Two of these plates, 28 mm apart, join a leg to a drone's arm. Datum is the point where the leg's axis crosses the arm's; the leg leans outward 15° from plumb. The plates hold 16 mm tubes by clamps with M3 screws 11.5 mm to either side of each tube's axis. On the arm the clamps sit 10 mm inboard and 25 mm outboard of the datum; on the leg, 32 and 53 mm down. In a one-footed landing each plate takes about 330 N across the leg at each leg clamp. The motor's cover begins 33 mm outboard, and the propeller sweeps past 35 mm above the arm's axis. Outdoor use, 80 a year.

Eight screw holes are fixed, so the plate is the shortest flat outline round them. It keeps about 6 mm from each hole's centre to the edge, with 4 mm corners. That makes the outer edge stop about 32 mm outboard, just clear of the motor's cover, and the top 17.5 mm above the arm's axis, well under the propeller.

I use 2 mm 6061. A clamp's 330 N is shared by two M3 screws, so each hole bears 165 N over 3 × 2 mm, or 28 MPa. The plate lies in the plane of the arm and leg, so it takes the leg's bending edge-on, where it is stiff; the 28 mm between the pair resists sideways loads.

Neither face has anything of its own, so one drawing serves both sides of all four legs. It is laser-cut with its holes, tumbled to take off the burr, and anodised black.

The model, in OpenSCAD:

```openscad
// Leg plate.

$fn = 96;

BRACKET_T = 2;  // the plate's thickness
M3_HOLE = 3.2;
CLAMP_PITCH = 23;
LEG_ARM_CLAMPS = [729, 764];
LEG_R = 739;
LEG_SPLAY = 15;
LEG_CLAMPS = [32, 53];
LEG_PLATE_RIM = 6;
LEG_PLATE_CORNER = 4;
eps = 0.01;

function clamp_holes(places, origin = 0) =
    [for (x = places, s = [-1, 1]) [x - origin, s * CLAMP_PITCH / 2]];

// A place on a leg plate.
function on_leg(down, across) =
    [down * sin(LEG_SPLAY) + across * cos(LEG_SPLAY),
     across * sin(LEG_SPLAY) - down * cos(LEG_SPLAY)];

side = CLAMP_PITCH / 2 + LEG_PLATE_RIM;
inner = LEG_ARM_CLAMPS[0] - LEG_R - LEG_PLATE_RIM;
outer = LEG_ARM_CLAMPS[1] - LEG_R + LEG_PLATE_RIM;
end = LEG_CLAMPS[1] + LEG_PLATE_RIM;

module outline() {
    offset(r = LEG_PLATE_CORNER)
        offset(delta = -LEG_PLATE_CORNER)
            polygon([
                [inner, side],
                [inner, -CLAMP_PITCH / 2],
                on_leg(end, -side),
                on_leg(end, side),
                [outer, side]
            ]);
}

module hole() {
    translate([0, 0, -eps])
        cylinder(d = M3_HOLE, h = BRACKET_T + 2 * eps);
}

difference() {
    linear_extrude(BRACKET_T)
        outline();
    for (p = clamp_holes(LEG_ARM_CLAMPS, LEG_R))
        translate(p) hole();
    for (p = clamp_holes(LEG_CLAMPS))
        translate(on_leg(p[0], p[1])) hole();
}
```
